This part connects a prosthetic socket to the knee below it and lets the fitter tilt one against the other by 7° fore and aft or sideways, square to the post's faces.

All heights are from the centre of the knee's dome, which has a radius of 25 mm. A four-sided post rises from the dome to 36 mm. It is 17 mm across its faces at the top, narrows downward at 14° a side, and its corners lie on a 20 mm circle. Four M8 x 16 set screws must press square on those faces, 30.5 mm up. Above, the socket's base has an M36 x 1.5 internal thread from 34 to 49 mm; its underside is flat, and turning it on the thread sets the rotation. The base is slit, and an M6 pinch screw in it then clamps the thread.

The worst bending is 188 N m, when the knee's relief valve opens, with a wearer of 125 kg. It gets wet with sweat. Yearly need: 300. Mass counts.

Nearly every face is round, so I turn it from 7075 and drill only the four set-screw holes. The pyramid is the hard partner; this side can be light.

The lower rim is a hollow sphere of 25 mm radius with a mouth 38 mm across, so it rides on the dome at any tilt. The bore is 28 mm, which just clears the post when it tilts by 7° toward one of its faces. The body is 44 mm across. That leaves a wall of 8 mm, one diameter of thread for the M8 screws. Their holes slope by 14°, to meet the faces squarely.

The body ends at 34 mm in a flat shoulder under the base. Next comes a 3 mm run-out groove, 34 across, then 11.5 mm of M36 thread that stops just below the base's top. The groove is the weakest ring: 34 over 28 mm has 2,080 mm³, so 188 N m gives 90 MPa.

Sweat pits bare 7075, the more so against the stainless pyramid and screws, and a pit in the groove can start a crack. So I have the part anodised all over, 10 µm thick, and sealed, once its threads are cut. The coat is thin because a thick one costs 7075 more of its fatigue strength. Half of it grows outward, 5 µm on each flank, which shifts a thread's pitch diameter by 20 µm. The usual 6g fit leaves 32 µm at the M36 thread and 28 µm at the M8 screws, so both still turn. Nothing rubs in the groove, so its coat stays whole.

The model, in CadQuery:

```python
"""Socket adapter."""

from math import cos, radians, sin, sqrt, tan
import cadquery as cq

DOME_R = 25
PYRAMID_TOP = 36  # from the dome's centre
PYRAMID_HALF = 8.5
PYRAMID_LEAN = 14
RELIEF = 3
RECEIVER_D, RECEIVER_BORE, RECEIVER_MOUTH = 44, 28, 38
RECEIVER_RIM = sqrt(DOME_R**2 - (RECEIVER_MOUTH / 2) ** 2)
SET_SCREW_L, SET_SCREW_AT = 16, 30.5
ADAPTER_BODY, ADAPTER_TOP, ADAPTER_THREAD = 34, 48.5, 36  # standard M36 x 1.5 socket thread


def turned(*profile):
    """A round piece from its half section (radius, height)."""
    return cq.Workplane("XZ").polyline(profile).close().revolve(360, (0, 0), (0, 1))


def set_screw_places():
    """The four set screws of a receiver, about its dome's centre, each with its tip on a face of the pyramid."""
    tip = PYRAMID_HALF - (PYRAMID_TOP - SET_SCREW_AT) * tan(radians(PYRAMID_LEAN))
    lean = radians(PYRAMID_LEAN)
    way = cq.Vector(cos(lean), 0, -sin(lean))
    start = cq.Vector(tip, 0, SET_SCREW_AT) + way * SET_SCREW_L
    return [(cq.Plane(origin=start, xDir=(0, 1, 0), normal=way), turn) for turn in (0, 90, 180, 270)]


def set_screw_holes():
    return [
        cq.Workplane(plane).workplane(offset=-12).circle(8 / 2).extrude(16).rotate((0, 0, 0), (0, 0, 1), turn)
        for plane, turn in set_screw_places()
    ]


def adapter_blank():
    r, thread, bore = RECEIVER_D / 2, ADAPTER_THREAD / 2, RECEIVER_BORE / 2
    blank = turned((bore, RECEIVER_RIM), (RECEIVER_MOUTH / 2 + 1, RECEIVER_RIM), (r, RECEIVER_RIM + 4), (r, ADAPTER_BODY), (thread - 1, ADAPTER_BODY),
                   (thread - 1, ADAPTER_BODY + RELIEF), (thread, ADAPTER_BODY + RELIEF), (thread, ADAPTER_TOP - 1), (thread - 1, ADAPTER_TOP),
                   (bore - 1, ADAPTER_TOP), (bore - 1, PYRAMID_TOP + 3), (bore, PYRAMID_TOP + 2))
    return blank.cut(cq.Workplane("XY").sphere(DOME_R))


# 7075, anodised 0.01 thick and sealed once its threads are cut
adapter = adapter_blank()
for hole in set_screw_holes():
    adapter = adapter.cut(hole)

result = adapter
```
